A removable dust bin feeds a robot vacuum's fan through an opening in its side. This piece closes the gap between the bin and the fan's duct, which stays in the robot.

What it has to suit:
- Both openings are 37 x 6.3 mm with 2 mm corners, and face each other.
- The duct ends in a flat flange, 4 mm wide all round its opening.
- The bin's flat wall stands 2.1 mm from the flange, or up to 2.3 mm once the bin has shifted sideways.
- The bin slides along the wall's plane, lengthwise to the opening, each time it is emptied.
- Suction up to 3,000 Pa, air already filtered.
- The seal must stay on the duct and must not make the bin hard to push in.

Needed: 60,000 a year.

The gap varies from 2.1 to 2.3 mm, and the bin wipes past at every emptying, so the seal must be thick and soft. Foam 3 mm thick is squeezed by 0.9 mm at the narrow end and still by 0.7 mm at the wide one. A 2 mm sheet would not even touch the bin.

The opening is cut at the duct's full 37 x 6.3 mm, so it takes nothing from the air's way. The band round it is 2.5 mm wide, which makes the piece 42 x 11.3 mm. It leaves 1.5 mm of flange free all round for placing it by hand, and keeps the foam's push on the bin small.

It is die cut from self-adhesive sheet and stuck to the duct, so only the plain face rubs on the bin.

The part in build123d (millimetres):

```python
"""Duct gasket."""

from build123d import *

DRAFT = 1
OUTLET_Y = (-87, -50)
OUTLET_Z = (49, 55.3)
FAN = (-106, -71.5)
DUCT_SEAL_W = 2.5


def rect(x0, x1, y0, y1, r=0):
    with BuildSketch() as s:
        with Locations(((x0 + x1) / 2, (y0 + y1) / 2)):
            RectangleRounded(abs(x1 - x0), abs(y1 - y0), r) if r else Rectangle(abs(x1 - x0), abs(y1 - y0))
    return s.face()


def prism(outline, a, b, draft=0, along="Z"):
    """The outline at a, narrowing by the draft toward b. It is drawn in (x, y) along Z, (y, z) along X, (x, z) along Y."""
    plane, a, b = {"Z": (Plane.XY, a, b), "X": (Plane.YZ, a, b), "Y": (Plane.XZ, -a, -b)}[along]
    solid = Solid.extrude(outline, (0, 0, b - a))
    if draft:
        walls = [f for f in solid.faces() if abs(f.normal_at().Z) < 0.5]
        solid = solid.draft(walls, Plane.XY if b > a else -Plane.XY, draft)
    return solid.moved(plane.offset(a).location)


def listed(outlines):
    return outlines if isinstance(outlines, list) else [outlines]


def pad(outlines, a, b, draft=DRAFT, along="Z", mode=Mode.ADD):
    add([prism(outline, a, b, draft, along) for outline in listed(outlines)], mode=mode)


def pocket(outlines, a, b, draft=DRAFT, along="Z"):
    pad(outlines, a, b, draft, along, Mode.SUBTRACT)


def duct_mouth(more=0):
    return rect(OUTLET_Y[0] - FAN[1] - more, OUTLET_Y[1] - FAN[1] + more, OUTLET_Z[0] - more, OUTLET_Z[1] + more, 2)


with BuildPart() as p:
    pad(duct_mouth(DUCT_SEAL_W), 0, 3, 0)
    pocket(duct_mouth(), 0, 3, 0)

result = p.part
```
